The left wall of a 720 mm square bookcase case, 350 mm deep, holds one end of a movable shelf: up to 200 N on a bent 3 mm wire whose two legs push 8.5 mm into the wall, with 160 N of it on the front leg when someone presses on the shelf's edge. Measured from mid-height and mid-depth, rearward positive, the legs sit at -125 and 99 mm, and the user sets them at any of several heights 32 mm apart, the lowest 0.5 mm above the middle. Corner strips meet the wall's ends at heights of ±344, each with four 6 mm dowels standing out 18 mm at depths of ±32 and ±128, 6 mm inside the case's outer face; a 4 mm back enters the inner face by 5.5 mm, its front at 155; a lipping with a tongue 3.8 mm thick and 5 long starts at -167; 1,000 a year.

A wire leg brings up to 160 N into a hole, and the wall must have such holes at many heights without any showing outside. In beech-veneered plywood 12 mm thick, 3 mm holes 9 mm deep take the 8.5 mm legs and leave 3 mm of wood behind. The wood at the mouth of the hole is pressed hardest, and has to be tested.

There are ten levels, from 0.5 to 288.5 mm above the middle. None are drilled in the lower half, where no shelf is set.

The panel is routed to 688 × 342 mm. Its ends are bored in a jig, 6 mm in diameter and 20 deep, on the middle of the thickness. The back's groove is 4.3 mm wide and 6 deep, so half the panel remains behind it. The front edge has a groove 4 mm wide and 5.5 deep, which centres the lipping and leaves 0.5 mm for glue.

The model, in CadQuery:

```python
"""Left side, lying on its outer face: x runs down from mid-height, y rearward from mid-depth."""

import cadquery as cq

WIDTH = 720
DEPTH = 350
T = 12
STRIP = 16
LIP = 8  # depth of the lippings
EDGE_GROOVE = 4
EDGE_DEPTH = 5.5
BACK_INSET = 20  # from the rear of the case to the back's inner face
BACK_T = 4
BACK_GROOVE = 6
FIT = 0.3  # of glued grooves
PANEL_L = WIDTH - 2 * STRIP
BOARD_Y, BACK_Y, REAR_Y = LIP - DEPTH / 2, DEPTH / 2 - BACK_INSET, DEPTH / 2
BACK_GROOVE_Y = BACK_Y + (BACK_T + FIT) / 2
DOWEL_D = 6
DOWEL_L = 30
GLUE_ROOM = 2
STRIP_BORE = 12
UPRIGHT_DOWELS = (-128, -32, 32, 128)
WIRE_D, WIRE_SPAN, WIRE_BORE, PITCH = 3, 224, 9, 32  # holes for 3 mm wire supports of the 32 mm system
LEFT_WIRE = -13
WIRE_Z = (EDGE_GROOVE - WIRE_D) / 2  # from the middle of the case
LEVELS = [WIRE_Z + PITCH * i for i in range(10)]


def wire_holes(middle, way=1):
    """Two rows of holes."""
    return [(way * z, middle + s * WIRE_SPAN / 2) for s in (1, -1) for z in LEVELS]


def grooved_board(length, y0, y1):
    """A panel with the groove for its lipping in the front edge."""
    edge_groove = cq.Workplane(origin=(0, y0, T / 2)).box(length, 2 * EDGE_DEPTH, EDGE_GROOVE)
    return (
        cq.Workplane(origin=(0, y0, 0))
        .box(length, y1 - y0, T, centered=(True, False, False))
        .cut(edge_groove)
    )


def end_holes(length, ys, taken, s):
    """Holes in one end of a panel, for dowels of which so much is taken by the other piece."""
    return (
        cq.Workplane("YZ", origin=(s * length / 2, 0, T / 2))
        .pushPoints([(y, 0) for y in ys])
        .circle(DOWEL_D / 2)
        .extrude(-s * (DOWEL_L - taken + GLUE_ROOM))
    )


back_groove = cq.Workplane(origin=(0, BACK_GROOVE_Y, T - BACK_GROOVE)).box(
    PANEL_L, BACK_T + FIT, BACK_GROOVE, centered=(True, True, False)
)

wire_bores = (
    cq.Workplane(origin=(0, 0, T))
    .pushPoints(wire_holes(LEFT_WIRE, way=-1))
    .circle(WIRE_D / 2)
    .extrude(-WIRE_BORE)
)

side = (
    grooved_board(PANEL_L, BOARD_Y, REAR_Y)
    .cut(back_groove)
    .cut(end_holes(PANEL_L, UPRIGHT_DOWELS, STRIP_BORE, -1))
    .cut(end_holes(PANEL_L, UPRIGHT_DOWELS, STRIP_BORE, 1))
    .cut(wire_bores)
)

result = side
```
